Between the greased gear and the dry motor of a robot joint stands a plate that also carries the rotor's front bearing, 65 x 80 x 7 mm and sealed. The rotor is located by its rear bearing and lengthens as it warms. From the gear's face upward: the plate lies in a housing seat of 135.02 mm, on a gear ring of equal size; the motor's carrier rests on it with a bore of 100.1 mm, and the windings begin at 9 mm. The bearing starts level with the gear's face. Twelve M6 screws on a 120 mm circle clamp carrier, plate and gear ring to the housing. 1200 are needed yearly.

The plate is a round part with concentric seats, so it is turned from 6061 and then drilled. Turning keeps the bearing seat true to the rim.

The rim is 134.99 mm in the housing's 135.02, a sliding fit that centres the rotor on the gear. It is 4 mm thick, with twelve 6.6 mm holes. A low step of 100.06 mm, 1.2 high, centres the motor's carrier, so motor and bearing share one axis.

Because the rear bearing locates the rotor, this one must be free to slide. Its seat is 80.02 mm, and the lip at the top stands 0.2 mm clear of the outer ring. Bearing and lip close the way from gear to motor. A 4 mm wall surrounds the seat and ends at 8.2 mm, 0.8 below the windings.

CAD program (build123d, mm):

```python
"""Large bearing plate. Shuts the gear's grease in and carries the rotor's front bearing.
z = 0 is the joint's output face; the gear's face, on which the plate lies, is at z = 95.6, and the motor is above it."""

from dataclasses import dataclass
from typing import NamedTuple
from build123d import *

SLIP = 0.02
CENTRING = 0.01  # on the radius of a bore that centres gear, motor or a sliding bearing ring
SEAT = 0.005  # off the radius of the rim, which slides into the housing's seat
BOND = 0.05
EDGE = 0.3  # broken edge
WASHER = 0.5  # sealing washer
PITCH = {2.5: 0.45, 3: 0.5, 4: 0.7, 5: 0.8, 6: 1, 8: 1.25, 10: 1.5}
CLEARANCE = {2.5: 2.9, 3: 3.4, 4: 4.5, 5: 5.5, 6: 6.6, 8: 9, 10: 11}
CAP_WALL = 2
DRIVE_BOARD = 2
NUT_Z = 0.5
NUT_THICK = 2.5
PRESSURE_PLATE, LINING, COLLAR = 1, 0.5, 1.4


class Gear(NamedTuple):
    """Strain wave cup set with a hollow wave generator"""
    size: int
    d: float
    width: float
    circle: float
    screw: int
    cup: float
    boss: float
    bore: float
    boss_circle: float
    lasting: int
    peak: int
    momentary: int  # in an emergency stop
    grams: tuple


class Roller(NamedTuple):
    """Bolted crossed roller bearing"""
    bore: int
    d: int
    width: int
    race: float
    count: int
    inner_circle: float
    outer_circle: float
    screw: int
    grams: tuple


class Motor(NamedTuple):
    """Frameless 48 V torque motor"""
    d: int
    stack: int
    coil: float
    gap: float
    bore: int
    rim: float
    slots: int
    torque: float
    amps: float
    grams: tuple


class Ball(NamedTuple):
    """Sealed thin section ball bearing"""
    bore: int
    d: int
    width: int
    grams: int


class Stack(NamedTuple):
    """Hollow shaft, brake, encoders and board"""
    name: str
    tube: int
    tube_foot: int
    tube_bore: int
    seal: tuple  # outer diameter, width
    support: Ball
    rear: Ball
    hub: tuple  # thread, across flats
    nut: tuple  # diameter, across flats
    disc: int  # the clutch's friction faces
    star: tuple  # tip radius, thickness, width of a tooth
    spring: tuple  # outer diameter, fitted height
    solenoid: tuple  # length, width, height
    bolt: tuple  # diameter, height of its axis, length of the release knob
    bolt_spring: float  # newtons
    ring: tuple  # outer radius of the output ring, both radii of the motor ring, thickness
    tracks: tuple  # pole pairs and pole width of the output ring, and of the motor ring
    posts: tuple  # circle radius, lower post, upper post
    board: float
    board_bore: float
    notch: float  # radius to which the wire notches reach


class Coupling(NamedTuple):
    """A skirt over a spigot, with a circle of radial countersunk screws and a dowel that clocks it."""
    r: float
    skirt: float
    wall: float
    depth: float
    screw: int
    length: int
    count: int
    dowel: int

    @property
    def fit(self):
        return self.r - self.skirt

    @property
    def bore(self):
        return self.fit - self.wall


@dataclass
class Module:
    """One size of joint. z runs along its axis from the output face to the cap; the port for the neighbour looks along +x."""
    name: str
    output: Coupling
    port: Coupling
    port_x: float
    port_z: float
    wall: float
    web: float
    band: float
    hub: float
    plate: float
    seam: float
    rim_slant: float
    cap_round: float
    gear: Gear
    roller: Roller
    motor: Motor
    front: Ball
    stack: Stack
    lengths: dict
    cam_screw: int
    spring: tuple  # thickness and free height of the brake's disc spring
    bush: float  # outer diameter of the grommet that grips the wires

    def __post_init__(self):
        self.r = self.output.r
        self.room = self.r - self.wall
        self.teeth = self.gear.size * 2.54 / 2  # pitch radius
        self.z_roller = self.output.depth + self.web
        self.z_hub = self.z_roller + self.roller.width
        self.z_cup = self.z_hub + self.hub
        self.z_spline = self.z_cup + self.gear.cup
        self.z_plate = self.z_spline + self.gear.width
        self.z_carrier = self.z_plate + self.plate
        self.z_stator = self.z_plate + self.front.width + 2 + self.motor.coil
        self.z_roof = self.z_stator + self.motor.stack + self.motor.coil + 1
        self.z_rear = self.z_roof + 1
        self.z_top = self.z_rear + self.stack.rear.width
        self.z_deck = self.z_top + (BRAKE_PLATE if self.stack is WRIST_STACK else 0)
        self.z_support = self.z_stator + self.motor.stack - 0.5 - self.stack.support.width
        self.z_spring = self.z_top + NUT_Z + NUT_THICK
        self.z_pressure = self.z_spring + self.stack.spring[1]
        self.z_star = self.z_pressure + PRESSURE_PLATE + LINING
        self.z_collar = self.z_star + self.stack.star[1] + LINING
        self.z_end = self.z_collar + COLLAR  # of rotor shaft and brake hub
        self.z_board = self.z_deck + self.stack.posts[1]
        self.z_well = self.z_board + DRIVE_BOARD + self.stack.posts[2]
        self.z_cap = self.z_well + CAP_WALL + WASHER + 1.7
        self.z_band = self.output.depth + 1.3
        self.collar = self.front.bore / 2 + 1.2
        self.cam_circle = (self.stack.seal[0] + self.front.bore) / 2
        self.lead_z = self.z_roof + 0.1 - self.motor.coil / 2


BRAKE_PLATE = 3
ARM_STACK = Stack("Arm", tube=25, tube_foot=22, tube_bore=20, seal=(38, 7), support=Ball(25, 37, 7, 22), rear=Ball(30, 42, 7, 26), hub=(35, 33), nut=(44, 41), disc=48,
                  star=(28, 3, 7.5), spring=(48, 1.2), solenoid=(18, 16, 12), bolt=(5, 7, 1.5), ring=(17.2, 21, 28, 2.5), tracks=((32, 1.5), (64, 1.28)),
                  bolt_spring=1.2, posts=(40, 15, 25), board=52, board_bore=6.5, notch=42)
WRIST_STACK = Stack("Wrist", tube=15, tube_foot=14, tube_bore=12, seal=(21, 3), support=Ball(15, 21, 4, 4), rear=Ball(20, 27, 4, 6), hub=(24, 22.5), nut=(30, 28), disc=34,
                    star=(21.6, 2, 6), spring=(33, 0.7), solenoid=(14, 11, 7), bolt=(3, 3.5, 0), ring=(14.5, 15, 22, 2), tracks=((32, 1.28), (32, 2)),
                    bolt_spring=0.35, posts=(32.5, 10, 15), board=36.5, board_bore=5, notch=30)
LARGE_FACE = Coupling(73, 5, 8, 13, 5, 12, 12, 4)
LARGE = Module("Large", LARGE_FACE, LARGE_FACE, port_x=76, port_z=106, wall=4.5, web=8, band=11, hub=14, plate=4, seam=180, rim_slant=12, cap_round=12,
               gear=Gear(40, 135, 17, 120, 6, 28.6, 64, 32, 50, 372, 568, 1080, (850, 340, 420)), roller=Roller(55, 120, 15, 85, 8, 65, 105, 5, (631, 369)),
               motor=Motor(100, 32, 6, 75, 62, 2.5, 24, 4.9, 20, (544, 355, 334)), front=Ball(65, 80, 7, 66), stack=ARM_STACK,
               lengths=dict(roller=18, output=35, cup=20, spline=35, cam=12, solenoid=8), cam_screw=4, spring=(0.7, 1.7), bush=17)
OVER = Rot(180, 0, 0)


class Holes(NamedTuple):
    """Like holes. Each place lies on the face, its z pointing out of it."""
    name: str
    places: list
    d: float
    depth: float
    kind: str = "drill"  # or tap, ream
    blind: bool = False
    counterbore: tuple = ()  # diameter, depth
    countersink: float = 0
    fine: float = 0  # pitch, if not coarse

    @property
    def pitch(self):
        return self.fine or PITCH[self.d]

    @property
    def drill(self):
        """Diameter and full depth of the drilled hole."""
        if self.kind == "tap":
            return round(self.d - self.pitch, 2), self.depth + 1.6 * self.pitch * self.blind
        if self.kind == "ream":
            return round(self.d) - 0.25, self.depth + 0.6 * self.blind
        return self.d, self.depth


def cut_holes(patterns):
    """Cuts hole patterns into the part that is being built."""
    for holes in patterns:
        d, depth = holes.drill
        corners = [(0, EDGE)]
        if holes.counterbore:
            wide, deep = holes.counterbore
            corners += [(wide / 2, EDGE), (wide / 2, -deep), (holes.d / 2, -deep)]
        elif holes.countersink:
            corners += [(holes.countersink / 2 + EDGE, EDGE), (holes.d / 2, (holes.d - holes.countersink) / 2)]
        else:
            corners += [(holes.d / 2, EDGE)]
        corners += [(holes.d / 2, -holes.depth)]
        if depth > holes.depth:
            corners += [(d / 2, -holes.depth), (d / 2, -depth)]
        corners += [(0, -depth - 0.3 * d * holes.blind)]
        tool = revolve(half_section(*corners), Axis.Z, mode=Mode.PRIVATE)
        with Locations(*holes.places):
            add(tool, mode=Mode.SUBTRACT)


def outline(plane, *corners):
    """A closed sketch. A third number at a corner is its chamfer, or its radius if negative."""
    with BuildSketch(plane) as sketch:
        Polygon(*[corner[:2] for corner in corners], align=None)
        for u, v, size in (corner for corner in corners if len(corner) == 3):
            vertex = sketch.vertices().sort_by_distance((u, v, 0))[0]
            chamfer(vertex, size) if size > 0 else fillet(vertex, -size)
    return sketch.sketch


def half_section(*corners):
    return outline(Plane.XZ, *corners)


def at_angles(r, z, angles, up=True):
    return [Rot(0, 0, angle) * Pos(r, 0, z) * (Location() if up else OVER) for angle in angles]


def bolt_circle(circle, z, count, up=True, start=0.0):
    return at_angles(circle / 2, z, [start + 360 * k / count for k in range(count)], up)


def bearing_plate_section(j):
    """The rear bearing locates the rotor; the front one slides in this seat, 0.2 short of the lip."""
    seat, rim, pilot, top = j.front.d / 2 + CENTRING, j.gear.d / 2 - SEAT, j.motor.d / 2 + BOND - SLIP, j.z_plate + j.front.width + 1.2
    return half_section((seat, j.z_plate, EDGE), (rim, j.z_plate, EDGE), (rim, j.z_carrier, EDGE), (pilot, j.z_carrier), (pilot, j.z_carrier + 1.2, EDGE),
                        (seat + 4, j.z_carrier + 1.2), (seat + 4, top, EDGE), (seat - 1.2, top), (seat - 1.2, top - 1), (seat, top - 1))


def bearing_plate_holes(j):
    return [Holes("spline screws", bolt_circle(j.gear.circle, j.z_carrier, 12, start=15), CLEARANCE[j.gear.screw], j.plate)]


j = LARGE
section = bearing_plate_section(j)
holes = bearing_plate_holes(j)

with BuildPart() as piece:
    revolve(section, Axis.Z)
    cut_holes(holes)

result = piece.part
```
